A lathe spindle runs in a finished bearing barrel, 488 mm outside. The barrel is set on the spindle line inside a rough weldment and fixed there with poured epoxy resin. I need the ring that surrounds the barrel and joins it to the weldment, eight a year.

- The plates that take the ring have 560.4 mm holes. At one place two plates share a ring, and their outer faces are 200 apart.
- The barrel has four blind pockets round it, 25 across and 10 deep, at quarter turns, opposite the middle of the ring.
- Loads: up to 225 kN across the axis, and 26 kN along it shared by two rings.
- The barrel must touch no metal of the weldment, as welding current is about.

The ring never touches the barrel, so its bore needs no accuracy; the resin makes the fit. The outside does need some, as it enters the plates' holes with 0.4 to spare and is welded there. Thick-walled tube, merely sawn to length, won't do: its outside may be 1% off, which is 5.6 mm. I take a rolled S355 ring with stock on it, turn the outside to 560 and rough-bore it to 500.

Its 500 mm bore leaves 6 mm of resin all round the barrel: enough to pour, to take up the weldment's errors and to insulate.

At 200 long it reaches through both plates where two share it. The resin then bears 225,000 / (488 × 200) = 2.3 MPa.

Along the axis I don't rely on adhesion. Four 25 mm holes through the wall face the barrel's pockets, and the resin fills both as pegs. Left open outside, these holes would let the resin run out, and between two plates they are hard to reach later. So before the ring goes into the plates, a steel disc 5 mm thick is welded into the outer end of three and ground flush, as the plates leave only 0.4 to spare. The fourth goes on top and stays open, as the axis lies level and the air must get out there. Resin is poured in at the ring's end to 20 mm above the bore, and so stands in this hole without running over. The barrel's lowest pocket keeps its air, so I count on three pegs a ring. Two rings have six of 491 mm², so 26 kN shears them at 9 MPa.

CAD program (build123d, mm):

```python
"""Bearing seat."""

import math
from build123d import *

Z = Vector(0, 0, 1)
BEARING_SEAT, BEARING_SEAT_L = (560, 30), 200
CHOCK_KEY = (25, 10)
CHOCK_KEYS = 4
KEY_DISC_T = 5  # discs welded into the holes' outer ends and ground flush keep the resin in


def polar(radius, angle):
    return radius * math.cos(math.radians(angle)), radius * math.sin(math.radians(angle))


def circle_of(d, count, start=None):
    """Evenly spaced points, half a step off the x axis unless an angle is given."""
    return [polar(d / 2, (180 / count if start is None else start) + 360 * k / count) for k in range(count)]


def flank(normal, offset):
    """An upright face; points on it are (across, z)."""
    return Plane(normal * offset, Z.cross(normal), normal)


def ring(outside, bore=0):
    with BuildSketch() as shape:
        Circle(outside / 2)
        if bore:
            Circle(bore / 2, mode=Mode.SUBTRACT)
    return shape.sketch


def pipe(size):
    return ring(size[0], size[0] - 2 * size[1])


def holes(d, points=((0, 0),), face=Plane.XY, depth=None):
    """Holes in the part being built: right through, or to a depth below the face."""
    with Locations(*[face.location * Pos(*p) for p in points]):
        Hole(d / 2, depth)


KEY_WAYS = [Vector(p) for p in circle_of(2, CHOCK_KEYS, 0)]

with BuildPart() as seat:
    extrude(pipe(BEARING_SEAT), BEARING_SEAT_L)
    for out in KEY_WAYS:
        closed = 0 if out.Y > 0.5 else KEY_DISC_T  # y is up: the top hole stays open for the air
        holes(CHOCK_KEY[0], [(0, BEARING_SEAT_L / 2)], flank(out, BEARING_SEAT[0] / 2 - closed), 2 * BEARING_SEAT[1])

result = seat.part
```
